Five of these go in each prosthetic hand, 2500 a year. The part covers the bevel gears and motor leads behind a powered knuckle and turns with the digit. A glove presses on it; there is no other load.

Datum: knuckle pivot, with heights along the digit.
- It hangs from the gear bracket's plate: underside at 5.5 mm, 1 mm thick, 14.4 mm wide, rounded about the motor axis 14 mm to the back. Two notches, 1.6 mm long, lie 11 mm to the back and start 6.35 mm from the middle. Above them the digit's tube leaves pockets 1.35 mm high.
- The gears reach 17.2 mm to the back at 4.8 to 6.6 mm below the pivot, and 12.5 mm below it further forward.
- Over the gears, the bracket is round about the motor. It reaches 20 mm to the back from the plate down to 1.2 mm above the pivot; from there to 3.7 mm below the pivot, bracket and motor reach 19 mm.
- The fixed knuckle block begins 4 mm to the back, and the leads come out there, so that side stays open.
- On the thumb it swings between plates 15.4 mm apart.
- On the fingers it turns under the hand's back cover, whose inside lies 20.8 mm behind the pivot, square to the back of the hand. It curves in to the sides: 5.5 mm from the digit's middle it lies as near as 18.2 mm. An open finger leans 20 degrees to the palm, and a closing one leans further.

It must go on without screws.

With no screws allowed, the shroud clips on, and that settles the material: unfilled PA6, whose thin side walls can spread and let the hooks over the plate's edge. The hooks are too short to bend so far themselves: 0.68 mm thick and 1.1 mm long, they would be strained by 1.5 x 0.68 x 0.4 / 1.1², about a third. Each hook is 1.3 mm wide, passes its notch and laps 0.4 mm over the plate. A sloped tip spreads it as it is pushed on. The hooks end 1.2 mm above the plate, inside the tube's pockets.

The shell is a rounded hood with 0.9 mm walls. It is 14.8 mm across at its open edge, which leaves 0.3 mm to each plate on the thumb. Its back stands 21.3 mm from the pivot and curves in below, round the gears. On an open finger, leaning 20 degrees, it reaches 20.3 mm toward the back cover, which leaves 0.5 mm at the middle. But 5.5 mm to the side it reaches 18.1 mm, which leaves only about 0.1 mm. The two mouldings can be further out than that, and rub. So 0.2 mm must come off the shell's outside there before the mould is cut, which leaves the wall 0.7 mm thick. Its floor lies 14.1 mm under the pivot.

It ends straight at 4.5 mm to the back, before the knuckle block. As that side is open, the moulding draws off its core toward the back, and the hooks need no slides. The upper rim falls away from the hooks both ways, so the plate bears on it there first.

The part in build123d (millimetres):

```python
"""Knuckle shroud."""

import math
from bisect import bisect
from functools import cache
from build123d import *

PLATE_Z = 5.5
PLATE_T = 1
PLATE_TOP = PLATE_Z + PLATE_T
OPEN_Y = -4.5  # the shroud ends straight, before the knuckle block's cheeks
HOOK_Y, HOOK_W, HOOK_X = -11, 1.3, 6.35  # the shroud's hooks pass notches in the plate
HOOK_FRONT = HOOK_Y + HOOK_W / 2
SHROUD_WALL, SHROUD_FLOOR = 0.9, -14.1
SHROUD_ROWS = [(-14.5, -10.8, 5.4, 3.7), (-12.8, -13.7, 6.3, 4.6), (-10.5, -16.3, 6.9, 5.6), (-7.2, -18.7, 7.25, 6.5), (-3.5, -20.3, 7.3, 6.9),
               (1, -21.3, 7.3, 7.1), (10, -21.3, 7.3, 7.1)]  # z, back, half width, corner radius


def outline(corners, plane=Plane.XY):
    """A face through corners (x, y) or (x, y, radius)."""
    if sum(a[0] * b[1] - b[0] * a[1] for a, b in zip(corners, corners[1:] + corners[:1])) < 0:
        corners = corners[::-1]
    points, bends = [Vector(c[0], c[1]) for c in corners], []
    for k, (p, corner) in enumerate(zip(points, corners)):
        a, b = (points[k - 1] - p).normalized(), (points[(k + 1) % len(points)] - p).normalized()
        r, half = corner[2] if len(corner) > 2 else 0, math.radians(a.get_angle(b)) / 2
        bends.append([p + a * r / math.tan(half), p + (a + b).normalized() * (r / math.sin(half) - r), p + b * r / math.tan(half)] if r else [p])
    edges = []
    for bend, after in zip(bends, bends[1:] + bends[:1]):
        if len(bend) > 1:
            edges.append(Edge.make_three_point_arc(*bend))
        if (after[0] - bend[-1]).length > 1e-6:
            edges.append(Edge.make_line(bend[-1], after[0]))
    return plane * Face(Wire(edges))


def mirrored(half):
    """The corners of a shape that is symmetric about x = 0."""
    return half + [(-c[0], *c[1:]) for c in half[::-1] if c[0]]


def oblong(x0, x1, y0, y1, r=0):
    return [(x0, y0, r), (x1, y0, r), (x1, y1, r), (x0, y1, r)]


def at_x(x):
    return Plane.YZ.offset(x)


def at_y(y):
    return Plane.XZ.offset(-y)


def at_z(z):
    return Plane.XY.offset(z)


def lofted(*faces, ruled=True):
    return Solid.make_loft([f.outer_wire() for f in faces], ruled)


def prism(corners, at, start, end):
    return Solid.extrude(outline(corners, at(start)), at(end).origin - at(start).origin)


def row_at(rows, z):
    """The row at z, on curves through the given rows that never overshoot them."""
    k = min(max(bisect([r[0] for r in rows], z) - 1, 0), len(rows) - 2)
    rate = lambda i: [(b - a) / (rows[i + 1][0] - rows[i][0]) for a, b in zip(rows[i], rows[i + 1])]
    slope = lambda i: [2 * p * q / (p + q) if p * q > 0 else 0 for p, q in zip(rate(max(i - 1, 0)), rate(min(i, len(rows) - 2)))]
    h = rows[k + 1][0] - rows[k][0]
    t = (z - rows[k][0]) / h
    return [(1 + 2 * t) * (1 - t) ** 2 * a + t * (1 - t) ** 2 * h * p + t * t * (3 - 2 * t) * b + t * t * (t - 1) * h * q
            for a, b, p, q in zip(rows[k], rows[k + 1], slope(k), slope(k + 1))]


def steps(start, end, count):
    return [start + (end - start) * k / count for k in range(count + 1)]


@cache
def shroud_body(wall=0.0):
    """The knuckle shroud's outside, or with a wall its room; both run on past the rims."""
    faces = []
    for z in steps(SHROUD_ROWS[0][0] + wall, PLATE_Z + 0.8 + wall, 12):
        row, below = (row_at(SHROUD_ROWS, h) for h in (z, z - 0.1))
        back = row[1] + wall * math.hypot(1, (below[1] - row[1]) / 0.1)
        half = row[2] - wall * math.hypot(1, (below[2] - row[2]) / 0.1)
        front = OPEN_Y + 1 + wall
        faces.append(outline(mirrored([(half - 0.1, back, row[3] - wall), (half - 0.1 + 0.012 * (front - back), front)]), at_z(z)))
    floor = [(-25, SHROUD_FLOOR + wall + 0.35), (0, SHROUD_FLOOR + wall - 0.1), (0, 12), (-25, 12)]
    return lofted(*faces, ruled=False) & prism(floor, at_x, -9, 9)


def shroud_trim():
    """All that lies over the shroud's upper rim, which falls both ways from the hooks."""
    return prism([(-25, PLATE_Z - 0.2), (HOOK_FRONT, PLATE_Z - 0.03), (0, PLATE_Z - 0.16), (0, 14), (-25, 14)], at_x, -9, 9)


def shroud_hooks():
    hook = [(HOOK_X + 0.12, PLATE_Z - 0.4), (7.15, PLATE_Z - 0.4), (7.15, PLATE_TOP + 1.2), (HOOK_X + 0.25, PLATE_TOP + 1.2), (HOOK_X - 0.4, PLATE_TOP + 0.3),
            (HOOK_X - 0.4, PLATE_TOP + 0.1), (HOOK_X + 0.12, PLATE_TOP + 0.1)]
    return [prism([(way * x, z) for x, z in hook], at_y, HOOK_FRONT - HOOK_W, HOOK_FRONT) for way in (-1, 1)]


with BuildPart() as shroud:
    add(shroud_body())
    add([shroud_body(SHROUD_WALL), shroud_trim(), prism(oblong(-9, 9, -16, 14), at_y, OPEN_Y, 2)], mode=Mode.SUBTRACT)
    add(shroud_hooks())

result = shroud.part
```
